This box holds the gears that turn a floor robot's right side brush at 150 rpm, with 0.3 N m when it jams, just above a dusty, damp floor; 100,000 are needed a year. Measured in mm outboard and rearward from the brush axis and down from the lid's underside, gears of radius 11.8, 12.8 and 10.8 turn about (0, 0), (-14.3, 4.4) and (-29.7, 2.5), their lowest teeth reaching 8.7 down and the last one's hub 7.5, while a motor pinion of radius 3.6 hangs at (-23.4, -9.4), between two screw heads that reach 10.5 from its axis and 1.6 down. The last two gears run on fixed 2 x 12 mm steel pins whose tops stand 0.7 above the datum, the first gear's top is held by a pin that turns in the lid, the 8 mm acetal output shaft leaves through an 11.8 hole in a floor lying 11.5 to 13.5 down, which falls away at 23 degrees beyond 12 mm from the brush axis, and the lid has 2.5 mm holes at (-42.5, -3.5) and (3, 14.6).

The output shaft is acetal, so I mould the box in nylon: the two run together without a bush. The bore is 8.2 mm and 4.7 long. A jam puts 0.3 / 0.0114 = 26 N on the teeth, under 1 MPa in that bore.

The outline is a band drawn tight round the three gears and the circle that the motor's screw heads reach, with 1.5 mm walls about 0.4 mm clear of the gears' teeth and 0.6 mm clear of that circle; the heads themselves stand over 2 mm clear. It is 10.5 mm deep, with its floor 0.3 mm below the lowest teeth. An 11.5 mm boss carries the bearing down through the hole in the robot's floor, so dirt meets the shaft outside the box.

The pins are pressed into 1.975 mm blind holes. The 1.5 mm floor is too thin to grip them, so posts stand above it, up to 0.1 mm under each hub, and stubs hang below. The stub nearer the brush clears the robot's sloping floor by only 0.13 mm. Box and floor can each be 0.1 mm out, so some would touch: the stub's lower rim must get a 0.5 mm chamfer, which leaves 0.13 + 0.5 x tan 23° = 0.34 mm. Two corner bosses take the lid's screws. Everything draws straight up or down, so the injection mould needs no slides.

CAD program (build123d, mm):

```python
"""Brush box R. x runs outboard and y rearward from the brush axis, z up from the underside of the box's floor; the lid's underside is at z = 10.5."""

import math
from itertools import permutations
from build123d import *

THIN = 1.5
DRAFT, DEEP = 1, 0.7  # degrees: usual; on deep walls and pilot holes
PLAY, GRIP, LEAD = 0.2, 0.025, 0.3  # running clearance of mouldings; interference on captive pins; lead-in chamfers
SMALL = 2.2
PILOT = 0.79
FIRST = (0.5, 12, 42)
SECOND = (0.5, 12, 50)
BRUSH_STAGE = (0.6, 12, 38)
CASE_T = 12
PLANE_A = 1.8
FIRST_HUB = 3
PIN_D = 2
LUMP_D = 5.4
DISH_Z = 19
BOX_Z = 22
BOX_FOLD = (163, 187, 298)
BOX_SCREWS = [(-42.5, -3.5), (3, 14.6)]


def sin(a):
    return math.sin(math.radians(a))


def cos(a):
    return math.cos(math.radians(a))


def tan(a):
    return math.tan(math.radians(a))


def polar(r, a, about=(0, 0)):
    return about[0] + r * cos(a), about[1] + r * sin(a)


def heading(a, b):
    return math.degrees(math.atan2(b[1] - a[1], b[0] - a[0]))


def disc(d, *at):
    with BuildSketch() as sketch:
        with Locations(*(at or [(0, 0)])):
            Circle(d / 2)
    return sketch.sketch


def poly(*corners):
    """A polygon; a third number rounds that corner."""
    with BuildSketch() as sketch:
        Polygon(*[c[:2] for c in corners], align=None)
        for x, y, r in (c for c in corners if len(c) > 2):
            fillet(sketch.vertices().sort_by_distance((x, y, 0))[0], r)
    return sketch.sketch


def hull(*circles):
    """The outline of a band drawn tight round circles (x, y, r)."""
    runs = []
    for a, b in permutations(circles, 2):
        out = heading(a, b) - math.degrees(math.acos((a[2] - b[2]) / math.dist(a[:2], b[:2])))
        if all((c[0] - a[0]) * cos(out) + (c[1] - a[1]) * sin(out) + c[2] < a[2] + 1e-6 for c in circles):
            runs.append((out % 360, a, b))
    runs.sort()
    with BuildSketch() as sketch:
        with BuildLine():
            for (out, a, b), (onward, _, _) in zip(runs, runs[1:] + runs[:1]):
                Line(polar(a[2], out, a), polar(b[2], out, b))
                CenterArc(b[:2], b[2], out, (onward - out) % 360)
        make_face()
    return sketch.sketch


def prism(outline, start, end, draft=DRAFT, on=Plane.XY):
    """The outline holds at start and narrows toward end by the draft."""
    solids, neutral = [], Plane((0, 0, start), z_dir=(0, 0, end - start))
    for face in outline.faces():
        solid = Solid.extrude(face.moved(Pos(0, 0, start)), (0, 0, end - start))
        if draft:
            solid = solid.draft([f for f in solid.faces() if abs(f.normal_at().Z) < 0.5], neutral, draft)
        solids.append(solid.moved(on.location))
    return Part(Compound(solids).wrapped)


def spun(profile, at=(0, 0), sweep=360, on=Plane.XY):
    """A profile (r, z) revolved about an upright axis; a part turn is centred on -y."""
    solid = Solid.revolve(poly(*profile).face().moved(Plane.XZ.location), sweep, Axis.Z)
    return solid.moved(on.location * Pos(*at) * Rot(0, 0, -90 - sweep / 2 if sweep < 360 else 73))


def pad(*args, **words):
    add(prism(*args, **words))


def pocket(*args, **words):
    add(prism(*args, **words), mode=Mode.SUBTRACT)


def posts(d, at, root, tip, on=Plane.XY):
    """Round bosses, d across at the tip."""
    pad(disc(d, *at), tip, root, -DEEP, on)


def holes(d, at, mouth, end, draft=DEEP, lead=LEAD, on=Plane.XY):
    """Cored holes with a lead-in at the mouth."""
    way, r = math.copysign(1, end - mouth), d / 2
    profile = [(0, mouth), (r + lead, mouth), (r, mouth + way * lead), (r - abs(end - mouth) * tan(draft), end), (0, end)]
    add([spun(profile, place, on=on) for place in at], mode=Mode.SUBTRACT)


def centres(stage):
    return stage[0] * (stage[1] + stage[2]) / 2


def train(stages, start, directions):
    """Shaft centres from the output back to the motor."""
    points = [start]
    for stage, direction in zip(stages, directions):
        points.append(polar(centres(stage), direction, points[-1]))
    return points


BRUSH_STAGES = (BRUSH_STAGE, SECOND, FIRST)
BRUSH_SHAFTS = train(BRUSH_STAGES, (0, 0), BOX_FOLD)  # about the brush
BOX_PIN_FLOOR = -0.8


def box_outline(inset=0):
    shell = hull(*[(*at, r - inset) for at, r in zip(BRUSH_SHAFTS, (13.8, 14.8, 12.8, 12.6))])
    return shell - disc(LUMP_D, *BOX_SCREWS) if inset else shell + disc(LUMP_D, *BOX_SCREWS)


_, second, first, _ = BRUSH_SHAFTS
with BuildPart() as box:
    pad(box_outline(), CASE_T - THIN, 0)
    pocket(box_outline(THIN), CASE_T - THIN, THIN)
    posts(11.5, [(0, 0)], 0, DISH_Z - BOX_Z)
    posts(4, [first, second], 0, BOX_PIN_FLOOR - 0.5)
    posts(11, [(0, 0)], THIN, PLANE_A - 0.1)
    holes(8 + PLAY, [(0, 0)], PLANE_A - 0.1, DISH_Z - BOX_Z, 0)
    for shaft, hub in ((first, FIRST_HUB), (second, PLANE_A)):
        posts(4.4, [shaft], THIN, hub - 0.1)
        holes(PIN_D - GRIP, [shaft], hub - 0.1, BOX_PIN_FLOOR, 0, 0.2)
    holes(PILOT * SMALL, BOX_SCREWS, CASE_T - THIN, THIN)

result = box.part
```
